The visible top plate of a mower's control panel frames its controls and holds down the sprung stop cap. It lies in a recess of 124.8 x 288.8 mm, 2 mm deep, with 20 mm corners. From the recess's centre, minus toward the nose, it must let through: a 66 x 41 mm display window at y -92.5; four 21.8 x 13.8 mm keys at x ±29, y -34.5 and -56.5; a 26.8 mm key at y -45.5; a 6 mm light pipe with a small gate stub at its foot, y -131.5; a 22 x 8 mm rain sensor island at y 119.5; and the 101 x 40 mm stop cap at y 9.5. The cap's pivot pins end at x ±56.8, y 23.5, and its two catches reach forward to y -13.1, just under the plate. Together they push up with about 5 N. Outdoors, 20,000 a year.

The plate sees full sun, so it is ASA, moulded 2 mm thick to lie flush in its recess. At 124.2 x 288.2 mm it leaves 0.3 mm all round, and it is glued down.

The stop cap's opening does the mechanical work. It measures 104.2 x 43.2 mm, so the cap tips freely, yet its front edge covers the catches by 1.5 mm and its sides cover the last 4.7 mm of each pivot pin. The cap can't jump out, and no extra retainer is needed. The strips beside the opening are 10 mm wide, enough for about 5 N on a glued plate.

The keys have 0.4 mm of clearance all round, and the display window 0.15 mm for a neat joint. Under the light pipe's hole a pocket, 1.2 mm deep and 7.6 mm across, makes room for the gate stub. A raised pad, 1.5 mm high, surrounds the rain sensor island. A solid pad would make the plate 3.5 mm thick there against 2 mm elsewhere, so it would sink and warp as it cools. The pad is therefore hollowed 1.5 mm deep from below, which leaves a 2 mm wall, with a rim 2 mm wide kept round the island's opening for the glue. Between the hollow and the plate's sides, strips 4.2 mm wide are left to glue down.

The part in build123d (millimetres):

```python
"""Fascia. The recess's centre lies at x = 0, y = -86.5 and its floor at z = 7; the nose is toward -y."""

import math
from build123d import *

DRAFT = 1


def mirrored(half):
    """A whole outline from the corners of its +x half."""
    return [*half, *((-x, *rest) for x, *rest in reversed(half))]


def oblong(width, length, radius, x=0, y=0):
    radius = min(radius, width / 2 - 0.1, length / 2 - 0.1)
    return [(x + i * width / 2, y + j * length / 2, radius) for i, j in ((1, -1), (1, 1), (-1, 1), (-1, -1))]


PANEL = oblong(129, 293, 22, y=-86.5)
PANEL_TOP = 9
FASCIA = 2
DISPLAY = oblong(66, 41, 1, y=-179)
KEYS = [(x, y) for x in (-29, 29) for y in (-121, -143)]
KEY_SIZE, OK_KEY_Y, OK_KEY_D = (22, 14, 3), -132, 27
LIGHT_PIPE_Y = -218
RAIN_Y = 33
GATE_POCKET = (7.6, 1.2)  # under the fascia, room for the stub of the light pipe's gate
RAIN_WELL = oblong(22, 8, 4, y=RAIN_Y)
FASCIA_PAD = mirrored([(56, -36, 6), (56, 24, 6), (24, 24, 4), (17, 42, 4)])
STOP_Y = -77
STOP_SIZE = (101, 40, 7)


def lean(height, angle=DRAFT):
    return abs(height) * math.tan(math.radians(angle))


def outline(corners, grow=0, z=0):
    """The wire round corners (x, y, radius), offset outward by grow."""
    points = [Vector(c[0], c[1], z) for c in corners]
    hand = math.copysign(1, sum(a.cross(b).Z for a, b in zip(points, points[1:] + points[:1])))
    bends = []
    for k, point in enumerate(points):
        u, v = (point - points[k - 1]).normalized(), (points[(k + 1) % len(points)] - point).normalized()
        turn = math.atan2(u.cross(v).Z, u.dot(v))
        point += Vector(u.Y + v.Y, -u.X - v.X) * (hand * grow / (1 + u.dot(v)))
        radius = corners[k][2] if len(corners[k]) > 2 else 0
        radius = radius and max(radius + grow * hand * math.copysign(1, turn), 0.2)
        run = radius * math.tan(abs(turn) / 2)
        bends.append((point - u * run, point + (v - u).normalized() * (radius / math.cos(turn / 2) - radius), point + v * run, radius))
    edges = []
    for (start, middle, end, radius), following in zip(bends, bends[1:] + bends[:1]):
        if radius:
            edges.append(Edge.make_three_point_arc(start, middle, end))
        edges.append(Edge.make_line(end, following[0]))
    return Wire(edges)


def stack(corners, *levels, on=Plane.XY):
    """A ruled loft of one outline through levels (height, offset): drafted walls, chamfers and rounded rims."""
    return on.location * Solid.make_loft([outline(corners, grow, z) for z, grow in levels], ruled=True)


def drafted(corners, root, tip, grow=0, angle=DRAFT, on=Plane.XY):
    """An extrusion from root to tip that narrows by the draft."""
    return stack(corners, (root, grow), (tip, grow - lean(tip - root, angle)), on=on)


def prism(corners, start, end, grow=0, on=Plane.XY):
    return on.location * Solid.extrude(Face(outline(corners, grow, start)), (0, 0, end - start))


def turned(profile, x=0, y=0, on=Plane.XY):
    """A revolve of the section (radius, height, corner radius) about the upright through x, y."""
    return on.location * Pos(x, y) * Solid.revolve(Plane.XZ.location * Face(outline(profile)), 360, Axis.Z)


def post(x, y, root, tip, d, angle=0.6, on=Plane.XY):
    """A boss or core pin, d across at its tip and wider toward its root."""
    return turned([(0, root), (d / 2 + lean(tip - root, angle), root), (d / 2, tip), (0, tip)], x, y, on)


def rod(x, y, start, end, d, on=Plane.XY):
    return post(x, y, start, end, d, 0, on)


CUT = Mode.SUBTRACT
PANEL_DECK = PANEL_TOP - FASCIA


def key_shapes(root, tip, grow):
    return [*(drafted(oblong(*KEY_SIZE, x, y), root, tip, grow, 0.6) for x, y in KEYS), post(0, OK_KEY_Y, root, tip, OK_KEY_D + 2 * grow)]


with BuildPart() as fascia:
    add(drafted(PANEL, PANEL_DECK, PANEL_TOP, -2.4))
    add(stack(FASCIA_PAD, (PANEL_TOP - 0.3, 3), (PANEL_TOP + 1.5, -1)))
    # the pad's hollow follows its slopes 2 mm inside, and leaves a rim round the rain sensor island for the glue
    add(stack(FASCIA_PAD, (PANEL_DECK - 0.3, 2.6), (PANEL_DECK + 1.5, -1.4)) - drafted(RAIN_WELL, PANEL_TOP, PANEL_DECK - 1, 2.35), mode=CUT)
    add([*key_shapes(PANEL_TOP + 1, 6, 0.3), prism(DISPLAY, 6, 12, 0.15), prism(RAIN_WELL, 6, 12, 0.3), rod(0, LIGHT_PIPE_Y, 6, 12, 6.2)], mode=CUT)
    add([prism(oblong(*STOP_SIZE, y=STOP_Y + 0.5), 6, 12, 1.6), post(0, LIGHT_PIPE_Y, 6, PANEL_DECK + GATE_POCKET[1], GATE_POCKET[0], 3)], mode=CUT)

result = fascia.part
```
